Two toothed-belt drives in a robot's wrist each have a small and a large pulley. Every pulley is held on its 19 mm shaft by an M6 button-head screw and needs a piece under the head. On the small pulleys that piece must also stop the belt from walking off. One part should serve all four places.

- Small pulley: 59.7 mm over its teeth, with a fixed 68 mm flange at the inner end. Large pulley: 90.3 mm over its teeth.
- The belt's back stands 2.6 mm above the teeth.
- The shaft ends 1 mm inside the pulley's face; the keyway reaches 12.3 mm from the centre.
- From the pulley's face to the cover: 8.3 mm, including the 3.3 mm screw head.
- Speed up to 6,000 r/min; side push from the belt about 30 N.
- 1,200 a year.

The small pulley sets the size. The belt's back runs at a radius of 29.9 + 2.6 = 32.5 mm, so a 68 mm disc stands 1.5 mm above it, level with the flange at the other end. A belt held on both sides of one pulley cannot leave the other. On the large pulley the same disc is therefore only a washer, and one part number covers all four places.

Laser-cut 3.04 mm mild steel is enough. The disc lies against the pulley almost to its edge, so the belt pushes on an overhang of only 4 mm. With the screw head it takes 6.3 mm and clears the cover by 2 mm.

A single 6.6 mm hole passes the screw. The disc is tumbled, because a burr at the edge would cut the belt, and then zinc plated.

CAD program (build123d, mm):

```python
"""Pulley rim."""

import math
from typing import NamedTuple
from build123d import *

class Round(NamedTuple):
    """A turned piece, as steps (diameter, from, to) along z."""

    outside: list
    inside: list = []
    grooves: list = []
    edge: float = 0.8
    lead: int = -1  # the step whose high end has a slow cone, over which a seal's lip slides


class Bolts(NamedTuple):
    """A circle of screws."""

    count: int
    circle: float
    d: int
    start: float = 0
    leave_out: tuple = ()

    @property
    def spots(self):
        return tuple(polar(self.circle / 2, self.start + 360 * k / self.count) for k in range(self.count) if k not in self.leave_out)


class Motor(NamedTuple):
    """A servo motor; z runs from its flange face along its shaft."""

    square: float
    flange: float
    length: float
    pilot_d: float
    bolts: Bolts
    shaft_d: float
    shaft: tuple  # from its collar to its end
    end_screw: int
    cap: tuple  # over brake and encoder: diameter, length
    plug: int = 23  # thread of its power socket
    step: int = 0  # how far the encoder's cover stands back from the cap, a side


def polar(radius, angle, about=(0, 0)):
    return about[0] + radius * math.cos(math.radians(angle)), about[1] + radius * math.sin(math.radians(angle))


CLEAR = {3: 3.4, 4: 4.5, 5: 5.5, 6: 6.6, 8: 9, 10: 11, 12: 13.5, 16: 17.5}  # ISO 273
SHEET = 3.04
SMALL_MOTOR = Motor(100, 10, 182, 95, Bolts(4, 115, 6, 45), 19, (18, 40), 6, (82, 54))
BELT_PITCH = 8
PITCH_LINE = 0.686
SMALL_PULLEY = 24
PULLEY_WIDTH = 23
PULLEY_FLANGE = (8, 2)


def pulley_d(teeth):
    return teeth * BELT_PITCH / math.pi - 2 * PITCH_LINE


def pulley_blank(teeth):
    d = pulley_d(teeth)
    return Round([(round(d) + PULLEY_FLANGE[0], 0, PULLEY_FLANGE[1]), (d, PULLEY_FLANGE[1], PULLEY_WIDTH)], [(SMALL_MOTOR.shaft_d, 0, PULLEY_WIDTH)], edge=0.4)


def upward(face):
    return face if face.normal_at().Z > 0 else -face


def disc(x, y, radius):
    return Pos(x, y) * Face(Wire.make_circle(radius))


def pierced(profile, *patterns):
    """A flat blank with holes (spots, diameter)."""
    with BuildSketch(mode=Mode.PRIVATE) as sketch:
        add(profile)
        for spots, d in patterns:
            with Locations(*spots):
                Circle(d / 2, mode=Mode.SUBTRACT)
    return upward(sketch.face())


def make_flat(profile, thickness, *patterns):
    with BuildPart() as flat:
        extrude(pierced(profile, *patterns), thickness)
    return flat.part


result = make_flat(disc(0, 0, pulley_blank(SMALL_PULLEY).outside[0][0] / 2), SHEET, ([(0, 0)], CLEAR[6]))
```
